Under the sloping side of a drone's plastic tank hang a 0.39 kg diaphragm pump and a 0.04 kg flow meter. They need a common mount. All positions are x, y in the plane of the tank's face, in mm. The tank has four M4 inserts at x = -7 and 20, y = ±38. The pump's feet have holes for M3 screws at x = -19 and 6, y = ±30, and the meter's at x = -42, y = 32 and 68. The screws of pump and meter can be reached only from below, as the tank closes off the other side. Pump vibration and 3 g landings load it, pesticide drips on it, and 3,000 are made a year.

All three hole patterns lie in one plane, so a flat plate does the work. With no access behind it for nuts, the plate itself must hold the threads. In 4 mm of 6061-T6 an M3 thread has eight turns, of which the screws use six, ample for 0.43 kg x 3 g = 13 N. The outline is cut by laser, and the six M3 holes are tapped in a jig. The plate is then anodised against the pesticide, and all its screws come with a dry thread-locking patch, so that the pump's vibration doesn't loosen them.

Four 4.5 mm holes take the M4 screws into the tank. They lie between and beside the pump's feet, so their heads stay clear of them. The main field is 52 x 90 mm; an arm reaches out to x = -56 and y = 72 for the meter. A window of 32 x 44 mm under the pump takes out metal that carries nothing, and all outer corners are rounded by 5 mm.

The model, in FreeCAD:

```python
"""Pump bracket."""

import FreeCAD as App
import Part
from FreeCAD import Vector

M4_CLEAR = 4.5
BRACKET_T = 4
BRACKET_SCREWS = [(x, y) for x in (-7, 20) for y in (-38, 38)]
PUMP_SCREWS = [(x, y) for x in (-19, 6) for y in (-30, 30)]
METER_AT = (-42, 50)
METER_SCREW_Y = 18
METER_SCREWS = [(METER_AT[0], METER_AT[1] + side * METER_SCREW_Y) for side in (-1, 1)]


def round_corners(plate, radius):
    """The plate with its upright edges rounded."""
    return plate.makeFillet(radius, [e for e in plate.Edges if e.BoundBox.ZLength > BRACKET_T / 2])


def holes(places, d):
    """Round cutters through the plate, one at each place."""
    return [Part.makeCylinder(d / 2, BRACKET_T, Vector(x, y, 0)) for x, y in places]


def pump_bracket_blank():
    points = [(-25, -45), (27, -45), (27, 45), (-14, 45), (-35, 72), (-56, 72), (-56, 24), (-25, 12)]
    plan = Part.makePolygon([Vector(x, y, 0) for x, y in points + points[:1]])
    plate = round_corners(Part.Face(plan).extrude(Vector(0, 0, BRACKET_T)), 5)
    window = round_corners(Part.makeBox(32, 44, BRACKET_T, Vector(-16, -22, 0)), 8)
    return plate.cut([window] + holes(BRACKET_SCREWS, M4_CLEAR))


result = pump_bracket_blank().cut(holes(PUMP_SCREWS + METER_SCREWS, 3))
Part.show(result)
```
